The front bearing of a servo motor must not move rearward in its aluminium seat, even when the seat has warmed and let go. Design what holds it.

The datum is the rear face of the bearing's hub. The bearing is a 6207: its outer ring is 72 across, stands 0.1 proud of the datum and has a flat land from 62 outward. The inner ring and the seals inside that must stay free. Four M5 x 25 screws come from the front through the hub, on an 84 circle at right angles, and end 5.5 behind the datum. Once assembled, nobody can reach the back.

A brake surrounds the place and leaves a pocket 97 across and 7 deep. The rotor weighs 7.2 kg and may hang from this bearing; a spring preloads it with 100 N. Oil mist at most. 2,000 needed each year.

Since the back can't be reached, the retainer has to be its own nut: a flat ring with four M5 threads. S235 plate is strong enough for loads of this size. The ring is laser cut, then drilled and tapped in a jig, and zinc plated.

The bore is 64, so it covers 4 mm of the outer ring all round and stays clear of the seals and the inner ring. The outside is 96, which leaves 3.5 mm of steel beyond each thread and 0.5 mm to the brake's pocket.

It is 6 thick. Resting on the ring at 0.1, it gives the screws 5.4 mm of thread, a little more than their diameter, and still leaves 0.9 mm to the pocket's floor. Because it touches the bearing before the hub, the clamping force goes into the outer ring first. At about 10 kN in all, or 2.6 kN a screw, the retainer has dished by the 0.1 and its rim meets the hub, which takes a share of any further force; the bearing stays clamped.

CAD program (FreeCAD, mm):

```python
"""Bearing retainer. Its front face, which rests on the bearing, is at z = 0, 0.1 behind the hub's rear face; z runs to the rear."""

import math
import FreeCAD as App
import Part
from FreeCAD import Vector

SIDES = (0, 90, 180, 270)
RETAINER_PCD = 84
RETAINER = (64, 96, 6)


def polar(radius, angle):
    return radius * math.cos(math.radians(angle)), radius * math.sin(math.radians(angle))


def on_circle(diameter, angles):
    return [polar(diameter / 2, a) for a in angles]


RETAINER_SCREWS = on_circle(RETAINER_PCD, SIDES)


def make_retainer():
    retainer = Part.makeCylinder(RETAINER[1] / 2, RETAINER[2])
    retainer = retainer.cut(Part.makeCylinder(RETAINER[0] / 2, RETAINER[2]))
    for x, y in RETAINER_SCREWS:
        retainer = retainer.cut(Part.makeCylinder(2.5, RETAINER[2], Vector(x, y, 0)))
    return retainer


result = make_retainer()
Part.show(result)
```
